- Holds six leads where they pass through the palm plate of a robot hand, so that movement on one side never reaches the plugs on the other.
- Plate: aluminium, 4 mm thick, with a round-ended slot 16.4 × 4.5 mm overall. Datum: the slot's centre on the plate's rear face.
- Round the slot, 3 mm is free on the rear face and 1.4 mm on the front.
- Leads: 1.2 mm across, side by side along the slot. Their plugs are already fitted and are too big for a lead-sized hole.
- It goes in by hand from the rear, and must stay in without glue or screws.
- Dry indoor use, 300 a year.

The leads arrive with plugs on, so they can't be threaded through holes. Each 1.2 mm bore therefore opens to one long side through a 0.5 mm slit. A soft silicone moulding lets the lead be pressed in, and the slit is too narrow for it to slip out by itself.

The bores stand at 2.4 mm pitch, which leaves 1.2 mm of rubber between them. The middle section is 0.3 mm longer and wider than the plate's slot, so the plate squeezes it onto the leads.

Two lips, each 1 mm thick, trap the 4 mm plate. The rear one overlaps by 1 mm all round. The front one overlaps by only 0.7 mm, because it has to be pushed through the slot. That smaller lip also strips out of the mould's cavity without a slide.

The part in FreeCAD (millimetres):

```python
"""Grommet. Holds the six leads that pass the frame's plate, which lies from z = 0 up. They are laid in through slits; the plate's slot then covers the slits' mouths and squeezes the rubber onto the leads"""

import math

import FreeCAD as App
import Part
from FreeCAD import Vector

LEAD = 1.2
GRIP_SQUEEZE = 0.3
PLATE_BACK = -15
PLATE_FRONT = -11
GROMMET_SLOT = (16.4, 4.5)
GROMMET_LIP = 1
GROMMET_PITCH = 2.4
GROMMET_SLIT = 0.5
GROMMET_BORES = {name: (k - 2.5) * GROMMET_PITCH for k, name in enumerate(("ring", "swing", "middle", "index", "thumb", "thumb touch"))}


def slot(length, width, z, high):
    """A slot with round ends, centred on the z axis, from z up"""
    r = width / 2
    x = length / 2 - r
    edges = [
        Part.LineSegment(Vector(-x, -r, z), Vector(x, -r, z)).toShape(),
        Part.Arc(Vector(x, -r, z), Vector(x + r, 0, z), Vector(x, r, z)).toShape(),
        Part.LineSegment(Vector(x, r, z), Vector(-x, r, z)).toShape(),
        Part.Arc(Vector(-x, r, z), Vector(-x - r, 0, z), Vector(-x, -r, z)).toShape(),
    ]
    return Part.Face(Part.Wire(edges)).extrude(Vector(0, 0, high))


def bore(x, width, z, high):
    """A lead's bore at x with its slit, which opens towards +y"""
    r, s = LEAD / 2, GROMMET_SLIT / 2
    y = math.sqrt(r**2 - s**2)
    left, right = Vector(x - s, y, z), Vector(x + s, y, z)
    left_end, right_end = Vector(x - s, width, z), Vector(x + s, width, z)
    edges = [
        Part.Arc(left, Vector(x, -r, z), right).toShape(),
        Part.LineSegment(right, right_end).toShape(),
        Part.LineSegment(right_end, left_end).toShape(),
        Part.LineSegment(left_end, left).toShape(),
    ]
    return Part.Face(Part.Wire(edges)).extrude(Vector(0, 0, high))


plate, (long, wide) = PLATE_FRONT - PLATE_BACK, GROMMET_SLOT
layers = [
    slot(long + over, wide + over, z, high)
    for z, high, over in ((-GROMMET_LIP, GROMMET_LIP, 2 * GROMMET_LIP), (0, plate, GRIP_SQUEEZE), (plate, GROMMET_LIP, 1.4 * GROMMET_LIP))
]
grommet = layers[0].multiFuse(layers[1:])
for x in GROMMET_BORES.values():
    grommet = grommet.cut(bore(x, wide, -plate, 3 * plate))

result = grommet
Part.show(result)
```
